A touchscreen sits in a recess where a vehicle's sloping control panel rolls into its level deck, and a hinged lid keeps dust and knocks off it. Closed, the lid should continue the surface. The roll has an outside radius of 250 mm about a horizontal axis; the opening is 172 mm wide and runs from 27.5° forward of the roll's top to 13 mm behind it, on the level. Two small hinges sit on top at the rear edge, 55 mm each side of centre, with their pins 12.3 mm behind the roll's axis. Each has two M3 studs for the lid, 10 mm ahead of the pin and 16 mm apart. The lid turns 180° by hand and then lies on two rubber pads on the deck. Shut, it lies on the recess's front wall, which meets its inside face 2 mm behind its front edge. A finger grip will be welded on near the front. 150 a year.

To continue the surface, the lid has to be curved: a flat one across the same arc would lie 7 mm too low in the middle. It is cut from 2 mm DC01 and rolled to an inside radius of 248 mm, the same sheet and roll as the panel round it, so the faces run flush. Steel also takes the welded grip. Powder coating follows that weld.

A gap of 1.5 mm runs all round, which leaves room for paint and for the hinges' play. That makes the lid 169 mm wide and about 130 mm long round the curve. The last 12 mm are level, where the hinges need a flat seat.

Four 3.4 mm holes take the M3 studs, with nuts underneath. At about 0.35 kg, the lid opens with one finger and stays shut by its own weight, so it has no latch.

The model, in CadQuery:

```python
"""Screen flap, shut, where it sits in the vehicle: X runs rearward from the vehicle's front, Y from its middle, Z up from the floor. The roll's axis lies at X 256.9, Z 260."""

import math
import cadquery as cq

SKIN = 2  # sheet thickness
DECK_Z = 510
UNDER_DECK = DECK_Z - SKIN
NOSE_X = 45
NOSE_Z = 424  # underside of the panel's front edge
SLOPE = 30
CROWN_R = 248  # inside the roll between panel and deck
KNEE_X = NOSE_X + (UNDER_DECK - NOSE_Z) / math.tan(math.radians(SLOPE))
CROWN_X = KNEE_X + CROWN_R * math.tan(math.radians(SLOPE / 2))
CROWN_Z = UNDER_DECK - CROWN_R
WELL_HALF = 86
WELL_END = 270
WELL_ANGLE = 27.5  # front edge of the opening, round the crown
GAP = 1.5  # all round the flap
FLAP_HINGE_Y = 55
FLAP_STUDS = (20, 16)  # across and along the pin
METRIC = {
    3: (0.5, 3.4, 5.5, 5.7, 1.65, 2.5, 5.5, 2.4),
    4: (0.7, 4.5, 7, 7.6, 2.2, 3, 7, 3.2),
    5: (0.8, 5.5, 8.5, 9.5, 2.75, 4, 8, 4.7),
    6: (1, 6.6, 10, 10.5, 3.3, 5, 10, 5.2),
    8: (1.25, 9, 13, 14, 4.4, 6, 13, 6.8),
    10: (1.5, 11, 16, 17.5, 5.5, 8, 16, 8.4),
    12: (1.75, 13.5, 18, 21, 6.6, 10, 18, 10.8),
}


def clear(d):
    """Radius of the clearance hole for a screw."""
    return METRIC[d][1] / 2


def grid(dx, dy, at=(0, 0)):
    """The corners of a rectangle; a row of two if one side is 0."""
    return sorted({(at[0] + i * dx / 2, at[1] + j * dy / 2) for i in (-1, 1) for j in (-1, 1)})


def on_crown(r, angle):
    """Point in the side view, round the crown's axis; the angle runs forward from the top."""
    a = math.radians(angle)
    return (CROWN_X - r * math.sin(a), CROWN_Z + r * math.cos(a))


FLAP_PIN_X = WELL_END - GAP / 2
FLAP_HOLES = [p for y in (-FLAP_HINGE_Y, FLAP_HINGE_Y) for p in grid(*FLAP_STUDS, (FLAP_PIN_X, y))]
FLAP_STUD_HOLES = [p for p in FLAP_HOLES if p[0] < FLAP_PIN_X]
FLAP_ANGLE = WELL_ANGLE - math.degrees(GAP / CROWN_R)  # front edge of the flap, round the crown

flap = (
    cq.Workplane("XZ")
    .moveTo(WELL_END - GAP, UNDER_DECK)
    .lineTo(CROWN_X, UNDER_DECK)
    .threePointArc(on_crown(CROWN_R, FLAP_ANGLE / 2), on_crown(CROWN_R, FLAP_ANGLE))
    .lineTo(*on_crown(CROWN_R + SKIN, FLAP_ANGLE))
    .threePointArc(on_crown(CROWN_R + SKIN, FLAP_ANGLE / 2), (CROWN_X, DECK_Z))
    .lineTo(WELL_END - GAP, DECK_Z)
    .close()
    .extrude(WELL_HALF - GAP, both=True)
)

stud_holes = (
    cq.Workplane("XY", origin=(0, 0, DECK_Z + SKIN))
    .pushPoints(FLAP_STUD_HOLES)
    .circle(clear(3))
    .extrude(-3 * SKIN)
)

result = flap.cut(stud_holes)
```
